The four open ends of the base rails on a walking trainer need closing, so 80 pieces a year. Each rail is a welded steel box, 72 wide and 40 high outside, with 2 mm walls; the opening is 68 × 36 mm. Measure depth from the rail's end face. Two M8 nuts are welded to the rail's floor, 22.5 mm either side of its middle, and their near flats lie 7 mm inside. Nothing may touch them.

The ends are at ankle height, where people walk past, so no sharp edge may face outward. The plug carries no load beyond a knock from a shoe, and it must stay in place when the floor is mopped. Outside the rail there are 10 mm to spare.

At 80 a year a mould isn't worth its cost, and the plug carries nothing, so it is laser-sintered in PA12 and painted.

A 4 mm cap covers the full 72 × 40 mm end and hides the cut edges of the steel. Its outer edges have a 1 mm chamfer for passing ankles. Behind it a spigot of 67 × 35 mm enters the opening with 0.5 mm a side and centres the cap. Sintering can add 0.3 mm, the welded box can be 0.5 mm narrow, and paint on four faces takes about 0.2 mm, which is 1 mm in all. A closer spigot, with 0.1 mm a side, would have only 0.2 mm for that, and many plugs would not enter. Tape holds the cap flush while the glue sets.

The nuts fix the spigot's length: they begin 7 mm inside, but a weld bead on a near flat can be 3 mm wide, so only 4 mm is sure to be free. A spigot of 6.5 mm would clear the nuts by 0.5 mm, yet meet such a bead and hold the cap off the rail. This one is 3 mm long. That leaves 1 mm before the bead, for the spread of sintering and for a nut welded a little off its place. It is a hollow frame 2 mm thick, which saves powder and still gives a glue face all round.

The part in build123d (millimetres):

```python
"""Rail plug."""

from build123d import *

SKIN = 2
BASE_LOW = 100
BASE_TOP = 140
RAIL_END = 72
WALL_HIGH = BASE_TOP - BASE_LOW - 2 * SKIN
UP = (Align.CENTER, Align.CENTER, Align.MIN)

with BuildPart() as plug:
    Box(RAIL_END, BASE_TOP - BASE_LOW, 4, align=UP)
    chamfer(plug.edges().group_by(Axis.Z)[-1], 1)
    with BuildSketch():
        RectangleRounded(RAIL_END - 2 * SKIN - 1, WALL_HIGH - 1, 2)  # room for sintering, the welded box and paint
        RectangleRounded(RAIL_END - 2 * SKIN - 5, WALL_HIGH - 5, 1, mode=Mode.SUBTRACT)
    extrude(amount=-3)  # stops short of the nuts' weld beads

result = plug.part
```
